Background: a crank turns on a greased pivot at a robot's elbow. Its hub is closed last, when the crank already hangs on the arm and nothing can support it from behind.

Measured from the hub's outer face:

- The bore is 62 mm, with a chamfered mouth.
- A shallow groove, 62.6 mm across, runs from 3 to 7 mm deep.
- The pin and its nut reach to 13 mm below the face.
- A 5.5 mm machining hole, 39 mm from the centre, should be hidden.

The closure must go in by hand, keep grease in and splash water out, stay put on a moving arm, and come off again for service without marking the paint. Outside it matches the caps on the linkage's other pins, which are 84 mm across and 3 mm thick. 300 a year.

A press fit is ruled out, since hammering would go straight into the bearings. So the spigot is loose, 61.96 mm in a 62 mm bore, and a 3 mm O-ring does both jobs: it seals and it holds.

The ring's groove has a 57.6 mm root and lies 3 to 7 mm below the head, opposite the hub's groove. On the way in the ring is squeezed to 2.2 mm; in place it springs out to 2.5 mm and catches. It is still squeezed by a sixth, which keeps it tight.

A cap without a hole would leave the air before it no way out. The ring seals some 4 mm before the cap is home, and would drive 12 cm³ into the 21 cm³ left round pin and nut: about 0.6 bar, which pushes back with some 180 N. That is too much for a hand, and for a catch 0.3 mm deep. So an M6 thread runs right through the cap's middle. The hole stays open while the cap is pushed in or levered off, and is then closed with an M6 x 8 set screw in thread sealant, flush with the head.

The spigot is 10 mm long, enough to guide the cap and 3 mm short of the pin. The 84 mm head hides the machining hole. Under its rim a bevel 2 mm wide lets a flat lever in to lift it. But for the thread the piece is solid, turned from 90 mm bar of 6061 and painted on the head only, since paint on the spigot would fill its play of 0.04 mm; a plug keeps it out of the thread.

CAD program (OpenSCAD, mm):

```openscad
// Hub cap.

$fn = 192;

LEAD_IN = 1;
FIT = 0.04;  // play of a spigot, off the shaft; its seat is finished to the plus side by the cutter's offset
CAP_PRY = 2;
O_GROOVE_W = 4;
O_GROOVE_DEPTH = 2.5;

cap_d = 84;
cap_t = 3;
cap_seat_d = 62;

spigot = 10;
groove = [3, 3 + O_GROOVE_W];
catch_d = cap_seat_d + 0.6;
vent = 6;  // an M6 thread, closed with a set screw once the cap is home

spigot_d = cap_seat_d - FIT;
root_d = catch_d - 2 * O_GROOVE_DEPTH;

function cap_head(d) = [
    [d - 2 * CAP_PRY, 0],
    [d, LEAD_IN],
    [d, cap_t - LEAD_IN],
    [d - 2 * LEAD_IN, cap_t],
    [0, cap_t]
];

function hub_cap_profile() = [
    [0, -spigot],
    [spigot_d - 2 * LEAD_IN, -spigot],
    [spigot_d, LEAD_IN - spigot],
    [spigot_d, -groove[1]],
    [root_d, -groove[1]],
    [root_d, -groove[0]],
    [spigot_d, -groove[0]],
    [spigot_d, 0],
    each cap_head(cap_d)
];

difference() {
    rotate_extrude()
        polygon([for (p = hub_cap_profile()) [p[0] / 2, p[1]]]);
    cylinder(d = vent, h = 40, center = true);  // right through; the thread is drawn at its major diameter
}
```
